Wet fog nozzles and their hoses sit above a circuit board in the robot's head. Now and then one drips hydrogen peroxide or hypochlorous acid. Give the board a roof.

The board lies level, 70 × 130 mm; take its centre as datum. Its mounting holes are 60 × 120 mm apart. M3 standoffs on them offer threads 30 mm above the board. Plugs stand along both long edges; their cables leave beneath the roof over the short edges, and all must stay reachable from the side. On the 70 mm axis an upright post, 8 mm across flats, stands 48 mm from the centre. Overhead there is room for a few millimetres only before the first leads. The roof carries nothing but drips. 400 a year.

Drips have to fall past the board, so the roof only needs to be larger than it and closed. A flat plate of 80 × 140 mm overhangs by 5 mm on every side. A wider one would soon meet the post, whose near corner is 43 mm from the centre; this edge, at 40, leaves over 3 mm.

I leave the sides open. Skirts would catch more splashes but block the plugs.

Polypropylene withstands both liquids, where bare metal might corrode and drip onto the board. A sheet 2 mm thick spans the 120 mm between standoffs, as it bears no load, and it takes little of the height. The corners are rounded to 8 mm, so they don't chafe the leads beside them.

The laser cuts the outline and four 3.4 mm holes for M3 screws. No tool is needed.

These holes lie above the board, and drips that stand on the level plate would seep past bare screws and run down the standoffs. So an EPDM washer, 3 mm in the bore, 6 mm across and 1 mm thick, goes under each screw's head. It lifts the head by 1 mm, and an M3 × 6 screw keeps 6 − 2 − 1 = 3 mm of thread in the standoff.

CAD program (FreeCAD, mm):

```python
"""Board hood. Sheds drips from the nozzles beyond the atomiser board's edges.
The origin is the middle of its underside, 30 above the board's centre."""

import FreeCAD as App
import Part
from FreeCAD import Vector

CLEAR = {3: 3.4, 4: 4.5, 5: 5.5, 6: 6.6}
HOOD_LAP = 5
HOOD_T = 2
HEAD_BOARD = (70, 130)
BOARD_EDGE = 5


def grid(across, along, x=0, y=0):
    return [(x + i * across / 2, y + j * along / 2) for i in (-1, 1) for j in (-1, 1)]


def oblong(size, height, radius):
    """A plate centred on the origin, its upright edges rounded."""
    box = Part.makeBox(size[0], size[1], height, Vector(-size[0] / 2, -size[1] / 2, 0))
    upright = [e for e in box.Edges if e.BoundBox.ZLength > height / 2]
    return box.makeFillet(radius, upright)


def drill(shape, d, places, depth):
    holes = [Part.makeCylinder(d / 2, depth + 2, Vector(x, y, -1)) for x, y in places]
    return shape.cut(holes)


def board_holes(size):
    return grid(size[0] - 2 * BOARD_EDGE, size[1] - 2 * BOARD_EDGE)


hood = oblong([side + 2 * HOOD_LAP for side in HEAD_BOARD], HOOD_T, 8)
hood = drill(hood, CLEAR[3], board_holes(HEAD_BOARD), HOOD_T)  # an EPDM washer under each screw's head seals these

result = hood
Part.show(result)
```
